A floating pump shaft is held in height by two ring magnets, one on each side of a steel disc 80 mm across. This part is the body of the lower one, which pulls down. It also closes the column and clamps everything stacked inside.

From its pole face, 0.4 mm under the disc, measure downward:
- 2 mm: seat for a spacer ring, 82 mm bore, 88 mm outside, which takes the clamp force
- 7.2 mm: the column's foot, 112 mm bore, with four M5 threads at 62.5 mm radius, the first at 22.5°
- 19.2 mm: end of a spinning shaft nut, 29 mm across
- 21.2 mm: seat for a 50 mm sensor plate; three M3 screws at 20 mm radius, at 60, 180 and 300°

The coil has 180 turns for up to 1.4 A, 48.4 to 69.6 mm across, 10 mm high; its leads leave downward at 45°. Fixed leads run down at 47.5 mm radius, at 45, 225 and 315°, 9 mm wide, and stay when the yoke comes out. The surrounding bore is 140 mm. Chlorine possible; 500 a year.

One turned piece of mild steel is magnet, lid and clamp. Solid steel will do because the ring poles show the spinning disc an even field.

A groove 48 to 70 mm across and 11 mm deep takes the coil. About 2,230 mm² of pole faces the disc; at 0.40 T, from 252 ampere-turns over 0.8 mm of air, it pulls 139 N.

The pole stands 2 mm above the spacer's seat as an 81.9 mm spigot, which centres the spacer. The flange below is 136 mm across and starts at 7.6 mm, so 0.4 mm stays open under the column's foot. If the flange touched first, the screws would clamp the column and leave the stack loose.

The 31 mm bore passes the shaft nut with 1 mm all round. Lead ways are milled through to the rim, so the yoke can be drawn off without unsoldering the fixed leads. Nickel plating guards the steel against exhaust.

CAD program (CadQuery, mm):

```python
"""Lower yoke, pole face up. z counts upward: the pole face lies at z = 69.2, the underside at z = 48.

Angles run anticlockwise, seen from above."""

from math import cos, radians, sin, tan
import cadquery as cq

FOOT_R = 70
FOOT_Z = 62
CORE_R = 56
WIREWAY_R = 47.5
WIREWAY_D = 9
WIREWAYS = BEARING_WAY, SIGNAL_WAY, MOTOR_WAY = 45, 225, 315  # angles: each kind of lead has its own
MAGNET_GAP = 0.4
YOKE_Z = 100
UPPER_POLE_Z = 78
DISC_T = 8
DISC_Z = UPPER_POLE_Z - MAGNET_GAP - DISC_T
LOWER_POLE_Z = DISC_Z - MAGNET_GAP
AXIAL_COIL_R = (24, 35)
AXIAL_GROOVE_H = 11
YOKE_FOOT_Z = 48
GAP_RING_R, GAP_RING_Z = (41, 44), LOWER_POLE_Z - 2
DRAW = 0.4  # left open over the lower yoke's flange, so that its screws clamp the cores


def polar(r, angle, z=0):
    return r * cos(radians(angle)), r * sin(radians(angle)), z


def circle(r, count, z, start=0):
    return [polar(r, start + 360 * i / count, z) for i in range(count)]


FIT_R = CORE_R - 0.03  # of all that slides into the column
FLANGE_R, FLANGE_Z = FOOT_R - 2, FOOT_Z - DRAW
POLE_R = GAP_RING_R[0] - 0.05
# Half section about z, as (r, z), with its chamfers
LOWER_YOKE = [
    (15.5, YOKE_FOOT_Z + 0.3), (15.5 + 0.3, YOKE_FOOT_Z),
    (FLANGE_R - 0.5, YOKE_FOOT_Z), (FLANGE_R, YOKE_FOOT_Z + 0.5),
    (FLANGE_R, FLANGE_Z - 0.5), (FLANGE_R - 0.5, FLANGE_Z),
    (FIT_R, FLANGE_Z),
    (FIT_R, GAP_RING_Z - 0.3), (FIT_R - 0.3, GAP_RING_Z),
    (POLE_R, GAP_RING_Z),
    (POLE_R, LOWER_POLE_Z - 0.3), (POLE_R - 0.3, LOWER_POLE_Z),
    (15.5, LOWER_POLE_Z),
]
LEAD_AT = (31, BEARING_WAY)
HOLDER_TAPS = circle(20, 3, YOKE_FOOT_Z, 60)
YOKE_SCREWS = circle(62.5, 4, 0, 22.5)
groove_z = LOWER_POLE_Z - AXIAL_GROOVE_H

pot = cq.Workplane("XZ").polyline(LOWER_YOKE).close().revolve(360, (0, 0, 0), (0, 1, 0))

# Coil groove
pot = pot.cut(
    cq.Workplane("XY", origin=(0, 0, groove_z))
    .circle(AXIAL_COIL_R[1])
    .circle(AXIAL_COIL_R[0])
    .extrude(AXIAL_GROOVE_H)
)

# Wireways, open to the rim
for a in WIREWAYS:
    pot = pot.cut(
        cq.Workplane("XY", origin=polar(FOOT_R, a))
        .slot2D(2 * (FOOT_R - WIREWAY_R) + WIREWAY_D, WIREWAY_D, a)
        .extrude(YOKE_Z)
    )

# Lead hole, up into the coil groove
pot = pot.cut(
    cq.Workplane("XY", origin=polar(*LEAD_AT, YOKE_FOOT_Z)).circle(6 / 2).extrude(11)
)

# M3 holder taps; threads stand at their major diameter
tap = (
    cq.Workplane("XZ")
    .polyline([(0, 0), (1.5, 0), (1.5, 6), (1.25, 6), (1.25, 7.5), (0, 7.5 + 1.25 / tan(radians(59)))])
    .close()
    .revolve(360, (0, 0, 0), (0, 1, 0))
)
for p in HOLDER_TAPS:
    pot = pot.cut(tap.translate(p))

# Screw holes through the flange
pot = pot.cut(
    cq.Workplane("XY", origin=(0, 0, YOKE_FOOT_Z - 0.5))
    .pushPoints([p[:2] for p in YOKE_SCREWS])
    .circle(5.5 / 2)
    .extrude(FOOT_Z - YOKE_FOOT_Z + 0.5)
)

result = pot
```
